At both ends of a welding positioner's 90 degree tilt, this part halts the head by catching the ends of an arc slot in the worm sector. The slot is 13 mm wide on a 55 mm radius about the tilt axis, and the sector's face is 16 mm from the inner face of the 4 mm upright that carries the stop. The stopping point is 38.9 mm behind and 38.9 mm below the axis; the upright has two 9 mm holes, 36 mm either side of that point on a line rising 20 degrees to the rear, and the strip free for the stop lies between 32 and 66 mm from the axis, measured square to that line. The stop takes 3.8 kN along the slot, either way, and 600 are needed a year.

3.8 kN must cross a 16 mm gap and then enter thin sheet. A loose pin in the upright would lever its hole open, so peg and bar are milled from one block of C45.

The peg is 12 mm in diameter and 12 mm long, and it enters the slot by 8 mm. The load acts about 8 mm from the bar, which gives 30 N m and 180 MPa at the peg's root, below the steel's yield of some 300 MPa.

The bar is 96 × 24 × 12 mm and fills 12 of the 16 mm between upright and sector. It lies within 25 degrees of the force, so its length resists most of the tipping. Two M8 threads, 72 mm apart, go right through it. The screws enter from outside the upright, and no heads stand in the sector's way.

The model, in FreeCAD:

```python
"""Tilt stop. A bar on the right upright, with a peg that runs in the sector's slot.

The origin is the stopping point on the upright's inner face, not the tilt axis: x runs along the line of the two holes, and z toward the sector.
"""

import FreeCAD as App
import Part
from FreeCAD import Vector

STOP_D = 12
STOP_H = 24
STOP_BAR_L, STOP_BAR_W, STOP_BAR_T, STOP_BAR_R, STOP_TAPS = 96, 24, 12, 4, [(-36, 0), (36, 0)]


def disc(d, start, end, at=(0, 0)):
    return Part.makeCylinder(d / 2, end - start, Vector(at[0], at[1], start))


def block(w, h, start, end, r):
    box = Part.makeBox(w, h, end - start, Vector(-w / 2, -h / 2, start))
    corners = [e for e in box.Edges if e.BoundBox.ZLength > (end - start) / 2]
    return box.makeFillet(r, corners)


stop = block(STOP_BAR_L, STOP_BAR_W, 0, STOP_BAR_T, STOP_BAR_R)
stop = stop.fuse(disc(STOP_D, STOP_BAR_T, STOP_H)).removeSplitter()
stop = stop.cut([disc(8, 0, STOP_BAR_T, at) for at in STOP_TAPS])

result = stop
Part.show(result)
```
